- Upright body of a bench robot's needle lift, indoors; guides a 3.4 kg head over 154 mm.
- Datum: centreline x = 0, mid-height y = 0, back z = 0. Points are (x, y) unless noted.
- Cross carriage behind: M4 at (±41, 53) and (±41, −59); 4 mm dowels at (−3, 53) and (−3, −59).
- Rail 15 × 240 at x = −18, underside z = 39.5: M3 every 40 from y = −97. M4 buffers at y = 130 and −124.
- Screw housing's foot at z = 7, M4 from behind at (12, 54.5) and (28, 54.5). Above it a 42.3 mm square motor with 4.5 mm chamfers on its corners, centred x = 20, z = 29; its sockets, up to 16 mm wide, reach z = 1.9, y = 97 to 128.
- Sensor at z = 8: M3 at (−34.5, 35) and (−34.5, 42); lead exits at (−36, 108).
- Caps at y = ±140: M4 at (x, z) = (±43, 51) and (±34, 4).
- Rear box grips x = ±48: M3 at y = 78 and 112, z = 4.
- Carriage above z = 55.5.
- 300 yearly.

The rear box fixes the width at 96 and the carriage limits the height, so the body is a channel 96 × 55, extruded in 6063-T6 and sawn to 280 mm. A hollow pedestal carries the rail. Screw ports in the walls and threads in the 8 mm floor take the caps.

The motor decides the rest. Its back lies at 29 − 21.15 = 7.85, just inside the floor. A pad milled down to z = 7, from y = 42 to the top, clears it and is also the housing's seat. It is cut in the same set-up as the rail's seat, so screw and rail come out parallel. The sockets reach deeper still, so an 18 mm notch runs through the floor from y = 91 to the open top, and the motor slides in along it.

The upper dowel enters a round bore and the lower one a slot that points at it, so small errors in their spacing don't jam. The housing's screws are countersunk, because the carriage lies flat against the back.

The part in FreeCAD (millimetres):

```python
"""Z body."""

import math
import FreeCAD as App
import Part
from FreeCAD import Vector

PITCH = {3: 0.5, 4: 0.7, 5: 0.8, 6: 1.0, 8: 1.25}
CLEAR = {3: 3.4, 4: 4.5, 5: 5.5, 6: 6.6, 8: 9.0}
LEAD_IN = 0.5
DOWEL_D, DOWEL_L, DOWEL_IN = 4, 10, 6  # ISO 2338 m6 in H7 holes: they set the axes square to each other
DOWEL_ROOM = DOWEL_L - DOWEL_IN + 1
DOWEL_SLOT_W, DOWEL_PLAY = 4.02, 0.5  # the second dowel of each pair enters a slot that points at the first
UP = Vector(0, 0, 1)
DOWN = Vector(0, 0, -1)
RIGHT = Vector(1, 0, 0)
FRONT = Vector(0, -1, 0)
BACK = Vector(0, 1, 0)
HANDS = (-1, 1)
COLUMN_Y = 288
CHANNEL_HALF, CHANNEL_H, CHANNEL_FLOOR, CHANNEL_WALL = 48, 55, 8, 4
PORTS, PORT_BEAD = [(-43, 51), (43, 51)], 4.5
FLOOR_HOLES = [(-34, 4), (34, 4)]
RAIL_X, RAIL_Z, PEDESTAL_W, RAIL_SEAT = -18, 39.5, 20, 0.5
RAIL_W = 15
RAIL_PITCH = 40
BLOCK_L = 42
BLOCK_PITCH = 44
OVERRUN = 2
BUFFER = (28, 14, 9.5)
SENSOR_X = -36
SENSOR_HOLES = [(1.5, 7.5), (1.5, 14.5)]
CHEEK_Z = 74
FLAG_Y = -50.5
COVER_BACK = 65
Z_TRAVEL = 150
Z_RAIL = Z_TRAVEL + 2 * OVERRUN + BLOCK_PITCH + BLOCK_L
BEAM_Y, BEAM_Z, HEAD_X = COLUMN_Y + COVER_BACK, 564, -141
X_MOUNT = (56, 41)
X_DOWEL_Y = -3
X_AT = App.Placement(Vector(0, BEAM_Y, BEAM_Z), App.Rotation(DOWN, RIGHT, FRONT, "ZXY"))
X_CAR = X_AT * App.Placement(Vector(0, HEAD_X, 0), App.Rotation())
Z_HALF = 140
Z_MID = 567
Z_HOME = 78
Z_RAIL_Y = Z_HOME - Z_TRAVEL / 2
Z_AT = App.Placement(Vector(HEAD_X, BEAM_Y - CHEEK_Z, Z_MID), App.Rotation(RIGHT, UP, FRONT, "ZXY"))
SCREW_X = 20
HOUSING_Y = 49
HOUSING_L = 11
HOUSING_HOLES = [(SCREW_X + h * 8, HOUSING_Y + HOUSING_L / 2) for h in HANDS]
PAD_HALF, PAD_Y, PAD_Z, PAD_R = 18, 42, 7, 6.5  # the housing's pad, milled with the rail's seat
NOTCH_HALF, NOTCH_Y, NOTCH_R = 9, 91, 5  # open to the top: the sockets of motor and brake slide in along it
Z_SENSOR_WAY, BUSH_HOLE = (SENSOR_X, 108), 10
HEAD_BOX_HOLES = (78, 112)


def on_z(points, z):
    return [Vector(x, y, z) for x, y in points]


def on_y(points, y):
    return [Vector(x, y, z) for x, z in points]


def square(pitch_x, pitch_y):
    return [(h * pitch_x / 2, k * pitch_y / 2) for h in HANDS for k in HANDS]


def block(x, y, z):
    """A box between two values of x, y and z."""
    return Part.makeBox(x[1] - x[0], y[1] - y[0], z[1] - z[0], Vector(x[0], y[0], z[0]))


def outline(points):
    """A face through square corners (x, y) or (x, y, radius)."""
    spots = [Vector(p[0], p[1], 0) for p in points]
    corners = []
    for i, p in enumerate(points):
        spot = spots[i]
        if len(p) == 3:
            radius = p[2]
            u = (spots[i - 1] - spot).normalize()
            v = (spots[(i + 1) % len(spots)] - spot).normalize()
            middle = spot + (u + v) * (radius * (1 - math.sqrt(0.5)))
            corners.append([spot + u * radius, middle, spot + v * radius])
        else:
            corners.append([spot])
    edges = []
    for corner, following in zip(corners, corners[1:] + corners[:1]):
        if len(corner) == 3:
            edges.append(Part.Arc(*corner).toShape())
        edges.append(Part.LineSegment(corner[-1], following[0]).toShape())
    return Part.Face(Part.Wire(edges))


def both_sides(half):
    """The corners of an outline that is symmetric about x = 0."""
    return [*half, *((-x, *rest) for x, *rest in reversed(half))]


def holes(profile, points, out):
    """Holes of a (diameter, depth) profile, sunk from the points against the direction out."""
    tools = []
    for point in points:
        for (d1, z1), (d2, z2) in zip(profile, profile[1:]):
            if z2 == z1:
                continue
            base = point - out * z1
            if d1 == d2:
                tools.append(Part.makeCylinder(d1 / 2, z2 - z1, base, out * -1))
            else:
                tools.append(Part.makeCone(d1 / 2, d2 / 2, z2 - z1, base, out * -1))
    return tools


def drill(d, depth, points, out=UP):
    return holes([(d, 0), (d, depth)], points, out)


def tap(d, depth, points, out=UP):
    """Blind threads, with the tap drill's run-out and point under them."""
    core, floor = round(d - PITCH[d], 1), depth + 2 * PITCH[d]
    return holes([(d, 0), (d, depth), (core, depth), (core, floor), (0, floor + core / 2 * math.tan(math.radians(20)))], points, out)


def countersink(d, depth, points, out=UP):
    """For ISO 10642 heads."""
    head = 2.24 * d
    return holes([(head, 0), (CLEAR[d], (head - CLEAR[d]) / 2), (CLEAR[d], depth)], points, out)


def bore(d, depth, points, out=UP):
    """An H7 seat with its lead-in."""
    return holes([(d + 2 * LEAD_IN, 0), (d, LEAD_IN), (d, depth)], points, out)


def slot_wire(width, z):
    """A slot along x, about the origin."""
    a, r = DOWEL_PLAY, width / 2
    return Part.Wire([
        Part.LineSegment(Vector(-a, -r, z), Vector(a, -r, z)).toShape(),
        Part.Arc(Vector(a, -r, z), Vector(a + r, 0, z), Vector(a, r, z)).toShape(),
        Part.LineSegment(Vector(a, r, z), Vector(-a, r, z)).toShape(),
        Part.Arc(Vector(-a, r, z), Vector(-a - r, 0, z), Vector(-a, -r, z)).toShape(),
    ])


def dowel_slot(pair, out=UP):
    """The slot for the second of two dowels, with its lead-in."""
    first, second = pair
    along, into = (first - second).normalize(), out * -1
    place = App.Placement(second, App.Rotation(along, into.cross(along), into, "ZXY"))
    slot = Part.Face(slot_wire(DOWEL_SLOT_W, 0)).extrude(Vector(0, 0, DOWEL_ROOM))
    lead_in = Part.makeLoft([slot_wire(DOWEL_SLOT_W + 2 * LEAD_IN, 0), slot_wire(DOWEL_SLOT_W, LEAD_IN)], True, True)
    return [s.transformed(place.toMatrix()) for s in (slot, lead_in)]


def at(place, x=0, y=0, z=0):
    """A point of a frame, in the product's coordinates."""
    return Vector(*(round(v, 4) for v in place.multVec(Vector(x, y, z))))


def rail_holes(length, middle=0):
    count = math.ceil(length / RAIL_PITCH)
    return [(RAIL_X, middle + (k - (count - 1) / 2) * RAIL_PITCH) for k in range(count)]


def buffer_holes(length, middle=0):
    return [(RAIL_X, middle + h * (length + BUFFER[1]) / 2) for h in HANDS]


def sensor_holes(home):
    return [(SENSOR_X + x, home + FLAG_Y + y) for x, y in SENSOR_HOLES]


def seen_from(place, points):
    """Points of the product, in the coordinates of a frame."""
    return [at(place.inverse(), *p) for p in points]


Z_MOUNT_SCREWS = square(*(2 * v for v in X_MOUNT))
Z_MOUNT_DOWELS = [(h * X_MOUNT[0], X_DOWEL_Y) for h in HANDS]


def channel(start, end, rail, middle, home):
    """The extrusion of all three slides, with the holes for its rail, buffers, sensor and ends."""
    inside, top = CHANNEL_HALF - CHANNEL_WALL, RAIL_Z + RAIL_SEAT
    left, right = RAIL_X - PEDESTAL_W / 2, RAIL_X + PEDESTAL_W / 2
    length = end - start

    def extruded(points):
        face = outline(points)
        face.rotate(Vector(0, 0, 0), Vector(1, 0, 0), 90)
        face.translate(Vector(0, start, 0))
        return face.extrude(Vector(0, length, 0))

    solid = extruded([(-CHANNEL_HALF, 0, 1), (CHANNEL_HALF, 0, 1), (CHANNEL_HALF, CHANNEL_H, 1), (inside, CHANNEL_H), (inside, CHANNEL_FLOOR),
                      (right, CHANNEL_FLOOR), (right, top, 0.5), (left, top, 0.5), (left, CHANNEL_FLOOR),
                      (-inside, CHANNEL_FLOOR), (-inside, CHANNEL_H), (-CHANNEL_HALF, CHANNEL_H, 1)])
    hollow_half, hollow_top = (PEDESTAL_W - 7) / 2, RAIL_Z - 6.5
    solid = solid.cut(extruded([(RAIL_X - hollow_half, CHANNEL_FLOOR, 2), (RAIL_X + hollow_half, CHANNEL_FLOOR, 2),
                                (RAIL_X + hollow_half, hollow_top, 2), (RAIL_X - hollow_half, hollow_top, 2)]))

    # Beads and open screw ports, at the tap's core size
    core = round(4 - PITCH[4], 1)
    solid = solid.fuse([Part.makeCylinder(PORT_BEAD, length, p, BACK) for p in on_y(PORTS, start)]).removeSplitter()
    for p, angle in zip(on_y(PORTS, start), (-35, -145)):
        solid = solid.cut(Part.makeCylinder(core / 2, length, p, BACK))
        opening = Part.makeBox(PORT_BEAD + 0.5, length, core / 2, p - Vector(0, 0, core / 4))
        opening.rotate(p, FRONT, angle)
        solid = solid.cut(opening)
    solid = solid.cut(block((-CHANNEL_HALF, CHANNEL_HALF), (start, end), (CHANNEL_H, CHANNEL_H + 4)))
    solid = solid.cut(block((RAIL_X - RAIL_W / 2, RAIL_X + RAIL_W / 2 + 0.1), (start, end), (RAIL_Z, top)))
    solid = solid.removeSplitter()

    tools = drill(3, 6.5, on_z(rail_holes(rail, middle), RAIL_Z))
    tools += drill(4, 6.5, on_z(buffer_holes(rail, middle), RAIL_Z))
    tools += drill(3, CHANNEL_FLOOR, on_z(sensor_holes(home), CHANNEL_FLOOR))
    for y, out in ((start, FRONT), (end, BACK)):
        tools += drill(4, 12, on_y(PORTS, y), out)
        tools += tap(4, 10, on_y(FLOOR_HOLES, y), out)
    return solid.cut(tools).removeSplitter()


screws, dowels = (seen_from(Z_AT, [at(X_CAR, *p, CHEEK_Z) for p in points]) for points in (Z_MOUNT_SCREWS, Z_MOUNT_DOWELS))
body = channel(-Z_HALF, Z_HALF, Z_RAIL, Z_RAIL_Y, Z_HOME)
for half, start, radius, floor in ((PAD_HALF, PAD_Y, PAD_R, PAD_Z), (NOTCH_HALF, NOTCH_Y, NOTCH_R, 0)):
    pocket = outline(both_sides([(half, start, radius), (half, Z_HALF)]))
    pocket.translate(Vector(SCREW_X, 0, floor))
    body = body.cut(pocket.extrude(Vector(0, 0, CHANNEL_FLOOR - floor)))

tools = drill(4, CHANNEL_FLOOR, screws, DOWN)
tools += bore(DOWEL_D, CHANNEL_FLOOR, dowels[:1], DOWN)
tools += dowel_slot(dowels, DOWN)
tools += countersink(4, PAD_Z, on_z(HOUSING_HOLES, 0), DOWN)
tools += drill(BUSH_HOLE, CHANNEL_FLOOR, [Vector(*Z_SENSOR_WAY, 0)], DOWN)
for h in HANDS:
    tools += tap(3, 6, [Vector(h * CHANNEL_HALF, y, CHANNEL_FLOOR / 2) for y in HEAD_BOX_HOLES], Vector(h, 0, 0))
body = body.cut(tools).removeSplitter()

result = body
Part.show(result)
```
